A forklift's drive motor turns with its steered wheel, 90° each way. Its leads come down from above and must be held on the steering axis, so that they only twist.

Datum: steering axis, on the top face of the motor's brake.
- The brake has two M5 threads, 12 mm deep, at x -48, y 5 and y 23.
- An encoder, 58 mm across and 26 mm high, stands on the axis. Its plugs point toward +x and -y.
- The 22 mm bundle is held at a height of 95 mm by a bought clip, 12 mm wide. The clip's seat is 12.5 mm behind the axis, toward -y, and its one M5 screw is 19 mm to the -x side.
- No turn may pull at a plug.
- 120 a year.

The clip must sit over the encoder, yet the only threads are beside it. So the bracket stands on the brake at one side and reaches across above.

It is 4 mm S235, laser-cut and bent once. The foot lies on the brake with two 5.5 mm holes. The upright part is a post 28 mm wide whose inner edge is 34 mm to the side of the axis, at least 5 mm clear of the encoder. At a height of 83 mm it turns into a flat arm, 24 mm high, that ends 8 mm past the axis. That leaves 57 mm above the encoder for its plugs and leads.

The arm's inner face is the clip's seat, 12.5 mm from the axis, which puts the bundle's middle on it. The clip's screw goes into a thread in the arm itself: 4 mm gives five turns of M5, enough for a clip, with no nut to hold.

The model, in CadQuery:

```python
"""Lead bracket. It stands on the brake and reaches over the encoder; its clip holds the leads on the steering axis, so no turn pulls at a terminal or a plug."""

import cadquery as cq

SKIRT_TOP = 310
PLATE = 25
SHEET_R = 4
SLEW = (160, 295, 35)
SLEW_SEAT = 3
CARRIER_TOP = SKIRT_TOP + PLATE
SLEW_Z = CARRIER_TOP - SLEW_SEAT
GEAR_Z = SLEW_Z + SLEW[2]
RING_T = 30
MOTOR_L = 235
BRAKE_L = 48
BUNDLE = 22
LOOP_Z = 775
BUNDLE_SIDE, BUNDLE_OFF = BUNDLE / 2 + 8, BUNDLE / 2 + 1.5  # from the leads' middle to a clip's screw, and to its seat
LEAD_BRACKET_T, LEAD_BRACKET_X, LEAD_BRACKET_SCREWS = 4, (-62, -34), [(-48, 5), (-48, 23)]  # thickness, the post's two edges in x, and the screws in the brake's top face
CLEAR = {3: 3.4, 4: 4.5, 5: 5.5, 6: 6.6, 8: 9, 10: 11, 12: 13.5, 16: 17.5}

MOTOR_Z = GEAR_Z + RING_T
BRAKE_TOP = MOTOR_Z + MOTOR_L + BRAKE_L

(left, right), back, clip, arm = LEAD_BRACKET_X, -BUNDLE_OFF - LEAD_BRACKET_T, LOOP_Z - BRAKE_TOP, 12
toe = LEAD_BRACKET_SCREWS[1][1] + 9

section = (
    cq.Workplane("YZ")
    .polyline([
        (back, clip + arm),
        (back, 0),
        (toe, 0),
        (toe, LEAD_BRACKET_T),
        (back + LEAD_BRACKET_T, LEAD_BRACKET_T),
        (back + LEAD_BRACKET_T, clip + arm),
    ])
    .close()
    .extrude(-left, both=True)
    .edges(cq.selectors.NearestToPointSelector((0, back, 0)))
    .fillet(SHEET_R + LEAD_BRACKET_T)
    .edges(cq.selectors.NearestToPointSelector((0, back + LEAD_BRACKET_T, LEAD_BRACKET_T)))
    .fillet(SHEET_R)
)

front = (
    cq.Workplane("XZ")
    .polyline([
        (left, 0),
        (right, 0),
        (right, clip - arm),
        (8, clip - arm),
        (8, clip + arm),
        (left, clip + arm),
    ])
    .close()
    .extrude(-left, both=True)
    .edges("|Y and >X")
    .fillet(5)
    .edges(cq.selectors.NearestToPointSelector((right, 0, clip - arm)))
    .fillet(15)
    .edges(cq.selectors.NearestToPointSelector((left, 0, clip + arm)))
    .fillet(15)
)

screw_holes = (
    cq.Workplane("XY")
    .pushPoints(LEAD_BRACKET_SCREWS)
    .circle(CLEAR[5] / 2)
    .extrude(LEAD_BRACKET_T)
)
clip_hole = (
    cq.Workplane("XZ", origin=(-BUNDLE_SIDE, back, clip))
    .circle(5 / 2)
    .extrude(-LEAD_BRACKET_T)
)

result = section.intersect(front).cut(screw_holes).cut(clip_hole)
```
